- Closes the rear of a stepper motor and takes its thrust: 100 N in use, 290 N at a stop.
- Datum: the stack's rear face and the axis, rearward positive.
- Stack: 42 mm square, corners cut to leave 29 mm flats, 26.2 mm bore. The 26 mm rotor turns in it, and its rear end lies at -1.6 mm. The coil former stands 3.8 mm out, 36.2 mm across flats.
- Bearing: 21 mm outside, rear face at 4.1 mm.
- Terminal board: 17.4 × 1 mm, from 3.8 to 4.8 mm, spanning 14.7 to 28.4 mm above the axis. Solder joints show on its rear, 16.2 mm up. Its plug is pulled off upward.
- Four M3 × 30 tie screws on a 31 mm square. Their heads bear at 6 mm.
- Encoder, on the rear face at 9 mm: a 15.9 mm spigot round the 8 mm shaft, and two M2.5 screws 9.5 mm each side and 12 mm up, reaching 3.3 mm in.
- Number a year: 400.

Thrust and alignment come first. The bearing seat is 4.1 mm deep in a boss whose 1.3 mm spigot enters the stator's bore, so bearing and stator share a centre. Behind the seat lie 4.9 mm of aluminium, but the thrust reaches the tie screws through the coil room's floor, 3.5 mm thick and 2.4 mm under the solder joints. At 290 N that floor is bent to under 20 N/mm², and 6061-T6 yields at about 240. The part is milled from 6061-T6, inside first, then the rear face.

The coil room is 5.5 mm deep and leaves a 3.5 mm floor, just enough for the encoder screws' 3.3 mm. The tie screws' heads are sunk 3 mm, flush with the rear face, so the encoder sits flat.

A shelf extends to 29.5 mm above the axis for the terminal board. It lies 0.2 mm behind the board, and glue fills that gap, so the cap seats on the stack alone. A 1 mm lip above the board takes the pull of the plug. A slot 1.6 mm deep under the joints leaves 1.8 mm of air.

The model, in OpenSCAD:

```openscad
/* Rear cap. The stack sits on z = 0 and the rear lies toward -z, so the brief's depths are negative here; +y is up. The terminal board is bonded on the shelf at +y, whose lip takes the pull of the plug. */

$fn = 96;
EPS = 0.01;

EDGE = 0.3;
FIT = 0.03;          // clearance that comes off a spigot
CLEAR_3 = 3.4;       // clearance hole
FRAME = 42;
CAP_FLAT = 34;
STACK_FLAT = 29;
LIP = 1.8;
STACK_Y = [-24.5, -8.5];
MOTOR_END_Y = -33.5;
NEMA17 = 31;         // NEMA 17 square of M3 screws
TIE_SINK_D = 5.9;
TIE_SINK = 3;
STATOR_BORE = 26.2;
FORMER_HIGH = 3.8;
CAP_ROOM_R = 18.3;
CAP_ROOM_CORNER = 2.5;
CAP_SPIGOT = 1.3;
CAP_HOLE_D = 16;
REAR_ROOM = 5.5;
BEARING_D = 21;
BEARING_WIDE = 5;
BEARING_SPAN = 14.2;
SHELF_WIDE = 17.4;
SHELF_Z = 29.5;
SHELF_LIP = 1;
NOTCH_WIDE = 18;
BOARD_Z = [14.7, 28.4];
BOARD_THICK = 1;
BOARD_BOND = 0.2;    // glue between board and shelf, so that the rear cap seats on the stack alone
JOINT_ROOM = [12, 4, 1.6];  // under the coils' solder joints
COIL_PAD_Z = 16.2;
ENCODER_SCREW_X = 9.5;
ENCODER_SCREW_Z = 12;
ROTOR_Y = (STACK_Y[0] + STACK_Y[1]) / 2;
BEARING_Y = ROTOR_Y - BEARING_SPAN / 2 - BEARING_WIDE;

LIP_FLAT = STACK_FLAT + 0.2;
CAP_SPIGOT_D = STATOR_BORE - FIT;
REAR_LONG = STACK_Y[0] - MOTOR_END_Y;
REAR_SEAT = STACK_Y[0] - BEARING_Y;

SHELF_ROOT = 2.5;
SHELF_DEEP = FORMER_HIGH + BOARD_THICK + BOARD_BOND;

// A round piece, from [diameter, z] points.
module turned(points) {
    rotate_extrude()
        polygon([for (p = points) [p[0] / 2, p[1]]]);
}

// The motor's square, cut off so that each side keeps this flat.
module frame(flat) {
    a = FRAME / 2;
    b = flat / 2;
    polygon([[a, -b], [a, b], [b, a], [-b, a], [-a, b], [-a, -b], [-b, -a], [b, -a]]);
}

// An octagon whose sides lie r from the axis.
module octagon(r) {
    rotate(22.5)
        circle(r / cos(22.5), $fn = 8);
}

// The stack's seat, which leaves the four corners that reach over the stack and clock it.
module stack_seat() {
    side = (FRAME + LIP_FLAT) / sqrt(2);
    linear_extrude(LIP + EPS)
        rotate(45)
            square(side, center = true);
}

// The room for the coils' end turns, round the bearing boss.
module cap_room() {
    translate([0, 0, -REAR_ROOM])
        linear_extrude(REAR_ROOM + EPS)
            offset(r = CAP_ROOM_CORNER)
                offset(delta = -CAP_ROOM_CORNER)
                    octagon(CAP_ROOM_R);
}

// Bearing boss, with the spigot for the stator's bore.
module cap_boss() {
    turned([
        [0, -REAR_ROOM - EPS],
        [CAP_SPIGOT_D, -REAR_ROOM - EPS],
        [CAP_SPIGOT_D, CAP_SPIGOT - EDGE],
        [CAP_SPIGOT_D - 2 * EDGE, CAP_SPIGOT],
        [0, CAP_SPIGOT]
    ]);
}

// What is bored out of the boss for the bearing.
module cap_bore(seat, long) {
    turned([
        [0, CAP_SPIGOT + EPS],
        [BEARING_D + 2 * EDGE, CAP_SPIGOT + EPS],
        [BEARING_D + 2 * EDGE, CAP_SPIGOT],
        [BEARING_D, CAP_SPIGOT - EDGE],
        [BEARING_D, -seat],
        [CAP_HOLE_D + 2, -seat],
        [CAP_HOLE_D + 2, -seat - 0.5],
        [CAP_HOLE_D, -seat - 0.5],
        [CAP_HOLE_D, -long - EPS],
        [0, -long - EPS]
    ]);
}

// The shelf's outline, with rounded roots where it leaves the frame.
module shelf() {
    wide = SHELF_WIDE + 2 * SHELF_ROOT;
    difference() {
        translate([-wide / 2, 0])
            square([wide, SHELF_Z]);
        for (side = [-1, 1])
            hull()
                for (y = [FRAME / 2 + SHELF_ROOT, SHELF_Z + SHELF_ROOT])
                    translate([side * wide / 2, y])
                        circle(SHELF_ROOT);
    }
}

// Room under the solder joints, sunk into the floor.
module joint_room() {
    translate([0, COIL_PAD_Z, -SHELF_DEEP - JOINT_ROOM[2]])
        linear_extrude(JOINT_ROOM[2] + EPS)
            hull()
                for (side = [-1, 1])
                    translate([side * (JOINT_ROOM[0] - JOINT_ROOM[1]) / 2, 0])
                        circle(d = JOINT_ROOM[1]);
}

difference() {
    union() {
        difference() {
            union() {
                translate([0, 0, -REAR_LONG])
                    linear_extrude(REAR_LONG + LIP)
                        frame(CAP_FLAT);
                translate([0, 0, -REAR_LONG])
                    linear_extrude(REAR_LONG - SHELF_DEEP)
                        shelf();
            }
            stack_seat();
            cap_room();
            translate([-NOTCH_WIDE / 2, BOARD_Z[0] - 0.5, -SHELF_DEEP])
                cube([NOTCH_WIDE, FRAME, SHELF_DEEP + EPS]);
            joint_room();
        }
        translate([-SHELF_WIDE / 2, SHELF_Z - SHELF_LIP, -SHELF_DEEP - EPS])
            cube([SHELF_WIDE, SHELF_LIP, BOARD_THICK + BOARD_BOND + EPS]);
        cap_boss();
    }
    cap_bore(REAR_SEAT, REAR_LONG);

    // tie screws
    for (x = [-1, 1], y = [-1, 1])
        translate([x * NEMA17 / 2, y * NEMA17 / 2, -REAR_LONG - EPS]) {
            cylinder(d = CLEAR_3, h = REAR_LONG + LIP + 2 * EPS);
            cylinder(d = TIE_SINK_D, h = TIE_SINK + EPS);
        }

    // encoder screws
    for (side = [-1, 1])
        translate([side * ENCODER_SCREW_X, ENCODER_SCREW_Z, -REAR_LONG - EPS])
            cylinder(d = 2.5, h = REAR_LONG + LIP + 2 * EPS);
}
```
